Of two equal shafts in a robot's hand, one passes the tool's rotation from a mitre gear to a spur gear train, and the other from that train to a second mitre gear. Distances are along the shaft, from the point where the mitre gears' axes meet.

- Mitre gear: 12 mm bore, from 13 to 33.5 mm, driven by a 4 × 4 × 14 key. Its place is set by a shim, and it must be clamped endwise.
- Two 6001 bearings (12 × 28 × 8) start at 34 and 84 mm, with a loose spacer between their inner rings.
- The shaft meshes with an idler of module 2, 25 teeth and 20° pressure angle, at 49 mm centre distance. The idler's teeth lie between 96 and 108 mm.
- A bearing carrier ends at 94 mm, and a cover begins at 112.
- Torque: 9.2 N m at peak, in both directions, at up to 3,000 rpm in grease.

With two per robot, 400 are made a year.

A centre distance of 49 mm at module 2 leaves 24 teeth for this gear. There are only 18 mm between carrier and cover, too little for a separate gear with a keyed hub and a nut, so gear and shaft are one piece of 16MnCr5. It is turned, keyseated and hobbed. The teeth are then case-hardened for wear, and the bearing journal is ground.

The 12 mm journal ends at a 16 mm shoulder at 92 mm, against the outer bearing. An M5 thread in the other end takes a screw with a 15 mm washer that clamps mitre gear, shim, bearings and spacer against that shoulder in one stack. The shaft stops 0.5 mm short of the mitre gear's face, so the washer presses on the gear and not on the shaft.

In a plain corner between journal and shoulder a grinding wheel leaves a radius, and the bearing clears 0.3 mm at most. So the journal has an undercut at the shoulder, 2 mm wide and 0.2 mm deep, with its own corners rounded to 0.2 mm. The outer bearing still sits on almost 6 mm of journal.

Strength is enough. The tooth force is 9.2 / 0.024 = 380 N. At the keyseat a circle of 9.5 mm is left, and the M5 thread runs inside it, with a wall of only 1 mm under the keyseat's floor. Taken as a tube whose wall's middle line encloses 41 mm², the shaft sees 9,200 / (2 × 41 × 1) = about 110 MPa in torsion there, a third of the core's yield in shear. Shaft and thread must be masked when the teeth are carburised, or this wall hardens right through. The bearings' bore sets the diameter. The tooth gaps are cut with 0.12 mm of backlash.

The part in CadQuery (millimetres):

```python
"""Gear shaft."""

import math
import cadquery as cq


def sin(degrees):
    return math.sin(math.radians(degrees))


def cos(degrees):
    return math.cos(math.radians(degrees))


B6001 = (12, 28, 8)
GEAR_MODULE = 2
GEAR_TEETH = 24
GEAR_WIDTH = 12
GEAR_Y = 96
EDGE, TIGHT = 0.5, 0.01  # chamfer on every edge; what a k6 seat has over its size

KEY_12 = (4, 14, 3.5)  # width, length, floor
SMALL_MITRE_FRONT = 13
CROSS_BEARINGS = (34, 84)
SMALL_KEY_AT = 22
SHAFT_END = SMALL_MITRE_FRONT + 0.5  # short of the gear's face, so that the end screw clamps gear, bearings and spacer
END_THREAD_D, END_THREAD_PITCH, END_THREAD_TAP = 5, 0.8, 13
SHOULDER = CROSS_BEARINGS[1] + B6001[2]
UNDERCUT = (B6001[0] - 2 * 0.2, SHOULDER - 2, SHOULDER, 0.2)  # where the grinding wheel runs out, so that the bearing seats on the shoulder
BACKLASH = 0.12


def gap_angle(module, teeth, backlash, pressure, r):
    """Degrees from the middle of an involute tooth gap to its flank, at that radius."""
    pitch, involute = module * teeth / 2, lambda a: math.degrees(math.tan(a) - a)
    return 90 / teeth + math.degrees(backlash / 2 / pitch) - involute(math.radians(pressure)) + involute(math.acos(min(1, pitch * cos(pressure) / r)))


def flank(module, teeth, backlash, pressure=20):
    """One side of an involute tooth gap, from root to beyond the tip: (radius, degrees from the gap's middle)."""
    pitch = module * teeth / 2
    base, root = pitch * cos(pressure), pitch - 1.25 * module
    radii = [max(base, root) + (pitch + 1.15 * module - max(base, root)) * (k / 5) ** 1.4 for k in range(6)]
    return [(r, gap_angle(module, teeth, backlash, pressure, r)) for r in [root] * (root < base) + radii]


# Turned blank, with its undercut
seat_r = (B6001[0] + TIGHT) / 2
collar_r = 16 / 2
tip_r = GEAR_MODULE * (GEAR_TEETH + 2) / 2
gear_end = GEAR_Y + GEAR_WIDTH
groove_d, groove_z0, groove_z1, groove_fillet = UNDERCUT
groove_r = groove_d / 2
sag = groove_fillet * (1 - math.sqrt(0.5))

shaft = (
    cq.Workplane("XZ")
    .moveTo(0, SHAFT_END)
    .lineTo(seat_r - EDGE, SHAFT_END)
    .lineTo(seat_r, SHAFT_END + EDGE)
    .lineTo(seat_r, groove_z0)
    .lineTo(groove_r + groove_fillet, groove_z0)
    .threePointArc((groove_r + sag, groove_z0 + sag), (groove_r, groove_z0 + groove_fillet))
    .lineTo(groove_r, groove_z1 - groove_fillet)
    .threePointArc((groove_r + sag, groove_z1 - sag), (groove_r + groove_fillet, groove_z1))
    .lineTo(collar_r - EDGE, SHOULDER)
    .lineTo(collar_r, SHOULDER + EDGE)
    .lineTo(collar_r, GEAR_Y)
    .lineTo(tip_r - EDGE, GEAR_Y)
    .lineTo(tip_r, GEAR_Y + EDGE)
    .lineTo(tip_r, gear_end - EDGE)
    .lineTo(tip_r - EDGE, gear_end)
    .lineTo(0, gear_end)
    .close()
    .revolve(360, (0, 0), (0, 1))
)

# Thread for the end screw
thread_r = END_THREAD_D / 2
core = thread_r - END_THREAD_PITCH / 2
depth = END_THREAD_TAP + 3 * END_THREAD_PITCH
end_thread = (
    cq.Workplane("XZ", origin=(0, 0, SHAFT_END))
    .polyline([(0, 0), (thread_r, 0), (thread_r, END_THREAD_TAP), (core, END_THREAD_TAP), (core, depth), (0, depth + core * 0.36)])
    .close()
    .revolve(360, (0, 0), (0, 1))
)

key_width, key_length, key_floor = KEY_12
keyseat = (
    cq.Workplane("YZ", origin=(key_floor, 0, SMALL_KEY_AT))
    .slot2D(key_length, key_width, 90)
    .extrude(20)
)

# Tooth gaps
half = [(r * cos(a), r * sin(a)) for r, a in flank(GEAR_MODULE, GEAR_TEETH, BACKLASH)]
outline = half + [(GEAR_MODULE * (GEAR_TEETH / 2 + 2), 0)] + [(x, -y) for x, y in reversed(half)]
gap = cq.Workplane("XY", origin=(0, 0, GEAR_Y)).polyline(outline).close().extrude(GEAR_WIDTH)
gaps = cq.Workplane("XY").polarArray(0, 180 / GEAR_TEETH, 360, GEAR_TEETH).eachpoint(gap.val())

result = shaft.cut(end_thread).cut(keyseat).cut(gaps)
```
